- Carries a wheelchair's armrest and slides in the top of its sloping arm, to set the height without tools, with at least 40 mm of travel along the arm.
- Arm: a box tube, 57.9 × 19.8 mm inside. Datum: its axis at the open mouth.
- A hand screw, M6, enters through the broad wall on the rider's side, 13 mm below the mouth.
- A boss of 25.4 mm crosses the tube 126 mm below the mouth.
- Armrest: a flat plate at 77° to the axis, which crosses it 11.3 mm above the mouth at the lowest setting. It is held by two M8 screws 22 mm apart.
- A 4.5 mm cable with an in-line plug, 10 mm across and 44 long, must pass down the tube's front edge on the right side of the chair.
- Load: 565 N down on the armrest, up to 250 mm behind the mouth.
- One left and one right per chair, 8,000 a year in all.

The tube's inside nearly matches a stock flat bar of 57.15 × 19.05 mm, so I use that in 6061-T6, sawn, milled and anodised. It leaves 0.75 mm of play in width and in thickness. The load's 141 N m bends it with less than 20 MPa, so there is metal to spare for grooves.

Each broad face has a groove 6.6 wide and 3 deep, with five holes in its floor at 12 mm pitch. The hand screw clamps in a hole. Backed off, it runs in the groove, whose ends stop the post after 48 mm. With both faces cut, one part serves both arms.

The front edge has a groove for the cable and a 10.4 mm pocket for the plug. The top is cut 13° off square to meet the plate, and tapped M8 twice.

At the lowest setting the bar reaches 112 mm into the tube and stops 1.3 mm above the boss. At the highest, 64 mm stays inside.

CAD program (CadQuery, mm):

```python
"""Armrest post. The grip screw enters one of the index holes and clamps on its floor; backed off, it runs in the groove, whose ends are the stops.
The joystick cable and its joiner lie in the front edge.
z runs up the arm from the wheel axle, along the bar's own axis: at the lowest setting the tube's mouth lies at z = 596. The front edge faces -x."""

import math
import cadquery as cq

SIDES = (-1, 1)


def polar(centre, radius, angle):
    return centre[0] + radius * math.cos(math.radians(angle)), centre[1] + radius * math.sin(math.radians(angle))


def heading(point, origin):
    return math.degrees(math.atan2(point[1] - origin[1], point[0] - origin[0]))


def slope(angle):
    return math.tan(math.radians(angle))


TYRE_R = 100
AXLE = (0, TYRE_R)
ARM_ANGLE = 50


def on_arm(u, v=0):
    return polar(polar(AXLE, u, ARM_ANGLE), v, ARM_ANGLE + 90)


POST_BAR, POST_FROM, GRIP_U, LIFT = (57.15, 19.05, 0, 2), 484, 583, 48
POST_GROOVE, CABLE_GROOVE = (6.6, 3), (6.35, 6)  # width, depth
INDEX_D, INDEX_DEPTH, INDEX_PITCH = 6.2, 3, 12
JOINER_U = (493, 537)
JOINER_POCKET = 10.4
POD_U = 630
REST_KNEE = (279, 622)
REST_SLOPE = 27
REST_BOLTS = (114, 136)


def tapped_hole(d, pitch, mouth, way, depth):
    """The profile of a blind thread, with the tap drill's run-on and point."""
    core, drilled = (d - pitch) / 2, depth + 3 * pitch
    return [(0, mouth), (d / 2, mouth), (d / 2, mouth + way * depth), (core, mouth + way * depth), (core, mouth + way * drilled), (0, mouth + way * (drilled + 0.6 * core))]


def on_rest(run, rise=0):
    """A point on the armrest plate: run down its slope from the bend behind the post, rise above its underside."""
    return polar(polar(REST_KNEE, run, -REST_SLOPE), rise, 90 - REST_SLOPE)


def in_pod(point):
    centre = on_arm(POD_U)
    return polar((0, 0), math.dist(point, centre), heading(point, centre) - ARM_ANGLE)


POST_MITRE = ARM_ANGLE + REST_SLOPE - 90
POST_TO = POD_U + in_pod(REST_KNEE)[0] - in_pod(REST_KNEE)[1] * slope(POST_MITRE)
POST_NORMAL = (-slope(POST_MITRE), 0, 1)
POST_TAPS = [(v, 0, POD_U + u) for u, v in (in_pod(on_rest(run)) for run in REST_BOLTS)]
POST_STOPS, POCKET_U = (GRIP_U - LIFT - 3, GRIP_U + 3), (JOINER_U[0] - 3, JOINER_U[1] + 3)
INDEX_U = range(GRIP_U - LIFT, GRIP_U + 1, INDEX_PITCH)

(width, depth), (cable_w, cable_depth), front, half = POST_GROOVE, CABLE_GROOVE, -POST_BAR[0] / 2, POST_BAR[1] / 2

bar = (
    cq.Workplane("XZ")
    .polyline([
        (front, POST_FROM),
        (-front, POST_FROM),
        (-front, POST_TO - front * slope(POST_MITRE)),
        (front, POST_TO + front * slope(POST_MITRE)),
    ])
    .close()
    .extrude(half, both=True)
    .edges("|Z")
    .fillet(POST_BAR[3])
)

for s in SIDES:
    groove = (
        cq.Workplane("XZ", origin=(0, s * half, sum(POST_STOPS) / 2))
        .slot2D(POST_STOPS[1] - POST_STOPS[0], width, 90)
        .extrude(s * depth)
    )
    index_holes = (
        cq.Workplane("XZ", origin=(0, s * half, 0))
        .pushPoints([(0, u) for u in INDEX_U])
        .circle(INDEX_D / 2)
        .extrude(s * (depth + INDEX_DEPTH))
    )
    bar = bar.cut(groove).cut(index_holes)

cable_groove = cq.Workplane(origin=(front, 0, POST_FROM)).box(
    cable_depth, cable_w, POST_TO + 10 - POST_FROM, centered=(False, True, False)
)
joiner_pocket = (
    cq.Workplane("YZ", origin=(front, 0, sum(POCKET_U) / 2))
    .slot2D(POCKET_U[1] - POCKET_U[0], JOINER_POCKET, 90)
    .extrude(JOINER_POCKET)
)
bar = bar.cut(cable_groove).cut(joiner_pocket)

tap = cq.Workplane("XZ").polyline(tapped_hole(8, 1.25, 0, -1, 15)).close().revolve(360, (0, 0), (0, 1))
for at in POST_TAPS:
    plane = cq.Plane(origin=at, xDir=(0, 1, 0), normal=POST_NORMAL)
    bar = bar.cut(cq.Workplane(obj=tap.val().moved(plane.location)))

result = bar
```
